- Inside a robot's upper arm two wiring looms meet. This part holds their plug pairs and hose unions in order, so that either loom can be unplugged and drawn out.
- Datum: the midpoint between two level post faces, 12 mm across and 68 mm apart, each with an M4 thread. Wires run square to the line between the posts.
- Plug pairs, width x height: two of 6.5 x 13.5 (motors), two of 5 x 12 (encoders), one of 5 x 14 (tool).
- Two round hose unions, 6 mm in diameter and 20 long, must stay put when a hose is pushed in.
- A removable cover closes the space 35 mm above the post faces.
- Closed, dry space; hand forces only.
- 300 a year.

Plugs should drop in without tools, so I make a comb with slots open at the top and let the cover keep them there. It is acetal, 8 mm thick, laser cut, because 300 a year don't pay for a mould.

The five slots stand 11 mm apart, each 0.4 wider than its plug, with the motor plugs outermost. At least 4.5 mm of acetal stands beside every slot. The plugs' middles lie 20 above the posts and the comb is 27 high. That leaves 8 mm under the cover, too little for a plug to climb out of its slot.

The unions go below the plugs, 7 mm up and 11 apart. Their holes are drilled to 5.8, so the acetal grips the 6 mm bodies.

Two ears, 8.5 high, take the M4 screws from above through 4.5 mm holes. The body is 60 wide, which lets a 7 mm screw head pass beside it.

CAD program (build123d, mm):

```python
"""Plug comb. Holds the plug pairs and hose unions at which the harness parts; the arm's cover keeps them in it.
y is the height over the post faces, and the wires run along z; the datum between the posts is at (0, 0, 4), in the middle of the thickness."""

import math
from dataclasses import dataclass
from build123d import *

def turned(profile, at=(0, 0)):
    """A solid of revolution about an upright axis, from (radius, z) corners."""
    corners = [p for p, q in zip(profile, [*profile[1:], profile[0]]) if math.dist(p, q) > 1e-6]
    return Solid.revolve(Face(Wire.make_polygon([(r, 0, z) for r, z in corners])), 360, Axis.Z).moved(Pos(*at) * Rot(0, 0, 7))


PITCH = {3: 0.5, 4: 0.7, 5: 0.8, 8: 1.25}
CLEARANCE = {3: 3.4, 4: 4.5, 5: 5.5}
POINT = math.tan(math.radians(20))  # of a 140 degree drill


@dataclass
class Holes:
    """Drilled holes from top down to floor; "tap" and "ream" finish them, and a blind one is drilled deeper."""
    name: str
    d: float
    top: float
    floor: float
    at: tuple
    finish: str = "drill"
    blind: bool = False

    @property
    def drill(self):
        return {"drill": self.d, "ream": self.d - 0.2, "tap": self.d - PITCH.get(self.d, 0)}[self.finish]

    @property
    def drilled_to(self):
        return self.floor - self.blind * {"drill": 0, "ream": 1, "tap": 3 * PITCH.get(self.d, 0)}[self.finish]

    def solids(self):
        r, core, end = self.d / 2, self.drill / 2, self.drilled_to
        bottom = [(core, self.floor), (core, end), (0, end - core * POINT)] if self.blind else [(0, self.floor)]
        return [turned([(0, self.top + 0.2), (r, self.top + 0.2), (r, self.floor), *bottom], at) for at in self.at]


def machine(*setups):
    """Cuts the features of each (plane, features) out of the part being built."""
    for plane, features in setups:
        add([plane * solid for feature in features for solid in feature.solids()], mode=Mode.SUBTRACT, clean=False)


INWARD = ((1, 0, 0), (0, 1, 0))
COMB_SCREWS = (-34, 34)
COMB, COMB_EAR, COMB_LEVEL, COMB_PITCH = (60, 27, 8), (5, 8.5), 20, 11  # width, height, thickness; an ear's length beyond its screw's axis, and its height; the plugs' middle
COMB_PLUGS = {"motors 34": "Nano-Fit 2x5", "encoders 34": "DF11 2x5", "encoders 56": "DF11 2x5", "tool": "DF11 2x6", "motors 56": "Nano-Fit 2x5"}
PLUG_SIZE = {"Nano-Fit 2x5": (6.5, 13.5), "DF11 2x5": (5, 12), "DF11 2x6": (5, 14)}
COMB_SLOTS = {name: (k - 2) * COMB_PITCH for k, name in enumerate(COMB_PLUGS)}
HOSE_UNION, HOSE_UNIONS = (6, 20), [(side * COMB_PITCH / 2, 7) for side in (-1, 1)]


def comb_holes():
    return Plane((0, 0, 0), *INWARD), [Holes("screw holes", CLEARANCE[4], COMB_EAR[1], 0, [(x, -COMB[2] / 2) for x in COMB_SCREWS])]


def union_seats():
    """Drilled 0.2 under the unions, which the acetal grips."""
    return Plane.XY, [Holes("union seats", HOSE_UNION[0] - 0.2, COMB[2], -0.5, HOSE_UNIONS)]


width, height, thickness = COMB
with BuildPart() as part:
    with BuildSketch():
        Rectangle(width, height, align=(Align.CENTER, Align.MIN))
        Rectangle(2 * (COMB_SCREWS[1] + COMB_EAR[0]), COMB_EAR[1], align=(Align.CENTER, Align.MIN))
        for name, x in COMB_SLOTS.items():
            across, high = PLUG_SIZE[COMB_PLUGS[name]]
            with Locations((x, COMB_LEVEL - high / 2 - 0.2)):
                Rectangle(across + 0.4, height, align=(Align.CENTER, Align.MIN), mode=Mode.SUBTRACT)
    extrude(amount=thickness)
    machine(comb_holes(), union_seats())

result = part.part
```
